A truck's hydraulic damper stands upright beside the axle, and its lower eye is held by a 40 mm pin between two identical lugs on the axle's upright steel flank. Design the lug. From the pin's axis, the flank lies 55 mm away; the eye's inner ring is 50 mm wide, with a 1 mm shim on each side, and the nut clamps the whole stack. The pin's head is 58 mm across. At its relief pressure of 210 bar the 80 mm damper pushes down along the flank with 106 kN and pulls up with 79 kN, half on each lug. Road dirt and salt water reach it; 720 are wanted each year.

The force runs along the flank, so the lug is a short bracket loaded in its own plane, and a flat plate is enough. I laser it from 20 mm S355 and weld it to the axle.

The head is round, 84 mm across, which covers the pin's head and leaves 22 mm of steel round the 40.3 mm hole. With 53 kN a lug, the pin presses with 53,000 / (40 × 20) = 66 MPa, and the section beside the hole shears at about 61 MPa. From there the plate widens to 160 mm at the flank. The bending moment at the weld is 53 kN × 55 mm = 2.9 kNm, which gives only 34 MPa in the plate over that length. The weld is a fillet with a 7 mm throat, all round the foot. Its two long sides take the moment at 2.9 kNm / (2 × 7 × 160² / 6 mm³) = 49 MPa; on a straight 84 mm foot they would have had 177 MPa.

The 0.3 mm of play in the hole lets the pin pass both lugs after welding, and the shims take up the width.

CAD program (FreeCAD, mm):

```python
"""Damper lug. Two of them stand on the axle's flank. The pin lies along x through the origin; the upright flank is drawn level, at z = 55, and the damper's force runs along y."""

import FreeCAD as App
import Part
from FreeCAD import Vector

BOX_Y = 100
PIN_D = 40
DAMPER_Y = -155
DAMPER_EYE_R = 42
DAMPER_LUG_T = 20


def hanger_outline(drop, radius, width):
    """The lug's outline, its pin on the origin and its foot at z = drop."""
    sides = Part.makePolygon([
        Vector(0, radius, 0),
        Vector(0, radius, 10),
        Vector(0, width / 2, drop),
        Vector(0, -width / 2, drop),
        Vector(0, -radius, 10),
        Vector(0, -radius, 0),
    ])
    eye = Part.Arc(Vector(0, -radius, 0), Vector(0, 0, -radius), Vector(0, radius, 0))
    return Part.Face(Part.Wire(sides.Edges + [eye.toShape()]))


profile = hanger_outline(-DAMPER_Y - BOX_Y, DAMPER_EYE_R, 160)
lug = profile.translated(Vector(-DAMPER_LUG_T / 2, 0, 0)).extrude(Vector(DAMPER_LUG_T, 0, 0))
pin_hole = Part.makeCylinder((PIN_D + 0.3) / 2, 2 * DAMPER_LUG_T, Vector(-DAMPER_LUG_T, 0, 0), Vector(1, 0, 0))

result = lug.cut(pin_hole)
Part.show(result)
```
